- Supports the free end of a ball screw; two axes of a small mill use the same block, so 300 are needed a year.
- Datum: the mounting plane, directly under the screw, at the face that looks toward the moving nut.
- The screw's axis is 21 mm up. The 12 mm thread runs 8 mm past the datum face. There a bearing, 19 mm outside and 6 mm wide, sits on the journal, which ends at 17 mm.
- The screw grows with heat and must be free to slide lengthwise.
- M5 screws come from below, 12 mm in and 21 mm to each side. One axis has plain 5.5 mm holes and a locating seat 56.1 mm wide and 1 mm deep; the other has countersunk holes.
- On the other axis a cover's support rests 36 mm up, on M4 screws 12 mm in and 18 mm to each side.
- A rubber buffer ring, 24 mm outside and 14 mm inside, sits on the datum face. A stalled axis pushes on it with 1,700 N.

Because the screw must float, the block holds the bearing round its rim only. The 19 mm seat is bored from the outer end, 18 mm deep. The bearing has 2 mm free behind it and 10 mm in front, and a 0.5 mm chamfer leads it in. A 14 mm hole goes on through, 1 mm clear of the thread and equal to the buffer's bore.

I mill it from 6061, with outside and seat in one set-up so that the bore is true to the sides. The block is 56 mm wide for the locating seat, 36 mm high for the cover's support and 24 mm long, which shelters the journal's end.

A stall tips the block: 1,700 × 21 = 35.7 N m, held by two M5 screws 12 mm from the outer edge. That is about 1.5 kN each, or 105 MPa. Against sliding, the axis with plain clearance holes has only the clamping friction, which is to be tested.

CAD program (build123d, mm):

```python
"""Idle block."""

import math
from functools import cache
from build123d import *

IDLE_BEARING = 19
IDLE_IN = 8
AXIS_H = 21
BLOCK_W = 56
BLOCK_H = 36
IDLE_L = 24
BLOCK_FOOT_V = 21
BLOCK_TOP_V = 18
PITCH = {3: 0.5, 4: 0.7, 5: 0.8, 6: 1, 8: 1.25}
CORE = {3: 2.5, 4: 3.3, 5: 4.2, 6: 5, 8: 6.8}
LEAD_IN = 0.5
HIGH = (Align.CENTER, Align.CENTER, Align.MAX)
FACING = {"+z": (0, 0, 0), "-z": (180, 0, 0), "+x": (0, 90, 0), "-x": (0, -90, 0), "+y": (-90, 0, 0), "-y": (90, 0, 0)}


def on(face, points):
    """Places on a face that looks the named way: z points out of the metal."""
    return [Location(tuple(p), FACING[face]) for p in points]


def both(value):
    return (-value, value)


def block(x, y, z, radius=0, mode=Mode.ADD):
    """A box between pairs of limits; radius rounds its upright corners."""
    with BuildPart() as box:
        with Locations((sum(x) / 2, sum(y) / 2, sum(z) / 2)):
            Box(abs(x[1] - x[0]), abs(y[1] - y[0]), abs(z[1] - z[0]))
        if radius:
            fillet(box.edges().filter_by(Axis.Z), radius)
    add(box.part, mode=mode)


def turned(profile, places=(Location(),), mode=Mode.ADD):
    """A round body from (radius, z) points, at each place."""
    with BuildPart() as body:
        with BuildSketch(Plane.XZ):
            Polygon(*profile, align=None)
        revolve(axis=Axis.Z)
    add([place * body.part for place in places], mode=mode)


def drilled(places, d, depth):
    with Locations(*places):
        Cylinder(d / 2, depth, align=HIGH, mode=Mode.SUBTRACT)


def blind_tapped(places, m, depth):
    """Thread to depth, with the tap drill three pitches deeper."""
    core, floor = CORE[m] / 2, depth + 3 * PITCH[m]
    turned([(0, 0), (m / 2, 0), (m / 2, -depth), (core, -depth), (core, -floor), (0, -floor - core * math.tan(math.radians(20)))], places, Mode.SUBTRACT)


def bored(places, d, depth):
    """A seat with a lead-in chamfer."""
    turned([(0, 0), (d / 2 + LEAD_IN, 0), (d / 2, -LEAD_IN), (d / 2, -depth), (0, -depth)], places, Mode.SUBTRACT)


@cache
def make_idle_block():
    with BuildPart() as part:
        block((0, IDLE_L), both(BLOCK_W / 2), (0, BLOCK_H))
        bored(on("+x", [(IDLE_L, 0, AXIS_H)]), IDLE_BEARING, IDLE_L - IDLE_IN + 2)
        drilled(on("+x", [(IDLE_L, 0, AXIS_H)]), 14, IDLE_L)
        blind_tapped(on("-z", [(IDLE_L / 2, v, 0) for v in both(BLOCK_FOOT_V)]), 5, 11)
        blind_tapped(on("+z", [(IDLE_L / 2, v, BLOCK_H) for v in both(BLOCK_TOP_V)]), 4, 10)
    return part.part


result = make_idle_block()
```
